At each front corner of a mower's body, a short upright carries the forward end of the roof frame. Take the top of the base frame as the datum. The roof member is a 30 mm square tube with 2 mm walls and falls forward at 13.5 degrees; its upper face, carried on to the upright's front face, is 184 mm above the datum. A thin steel nose panel is welded to the uprights. Hood, nose and lamps put about 150 N on each upright at a 3 g bump. The joints must keep out rain, and the yearly need is 600.

150 N hardly stresses any tube, so the joint to the roof member decides the section. I take the same 30 x 30 x 2 box in S235: the faces run flush for the panels, and equal walls weld evenly.

The corner between an upright and a member falling at 13.5 degrees is halved, which gives a saw cut of 38.25 degrees at the top. Both tubes then show the same cut face and close each other's ends. The foot is cut square to stand on the base frame. On its centre line the post is 172 mm long, with 184 mm at the front face and 160 mm at the rear. It has no holes, and is coated with the frame after welding.

CAD program (OpenSCAD, mm):

```openscad
// Front post. The origin is on the centre line at the mitred top; X runs down to the foot, and Y points forward.

$fn = 96;

RAIL = 40;
CAGE = 30;
TUBE_WALL = 2;
BELLY_Z = 285;
RAIL_TOP = BELLY_Z + RAIL;
FRONT_X = 522;
RIDGE_X = 5;
RIDGE_Z = 633;
HOOD_FALL = 13.5;

function roof_z(x) = RIDGE_Z - (x - RIDGE_X) * tan(HOOD_FALL);

FRONT_MITRE = (90 - HOOD_FALL) / 2;
FRONT_POST_X = FRONT_X - CAGE / 2;
FRONT_POST = roof_z(FRONT_POST_X) - CAGE / 2 / cos(HOOD_FALL) - RAIL_TOP;  // length on the centre line

module rectangle_rounded(w, h, r) {
    offset(r = r) square([w - 2 * r, h - 2 * r], center = true);
}

// Box section w across and h high, along X, mitred across w at the start.
module tube(w, h, wall, length, start = 0) {
    r = 1.5 * wall;
    intersection() {
        translate([-w, 0, 0])
            rotate([90, 0, 90])
                linear_extrude(length + w)
                    difference() {
                        rectangle_rounded(w, h, r);
                        rectangle_rounded(w - 2 * wall, h - 2 * wall, r - wall);
                    }
        linear_extrude(2 * h, center = true)
            polygon([
                [-w * tan(start), -w],
                [length + w, -w],
                [length + w, w],
                [w * tan(start), w]
            ]);
    }
}

tube(CAGE, CAGE, TUBE_WALL, FRONT_POST, -FRONT_MITRE);
```
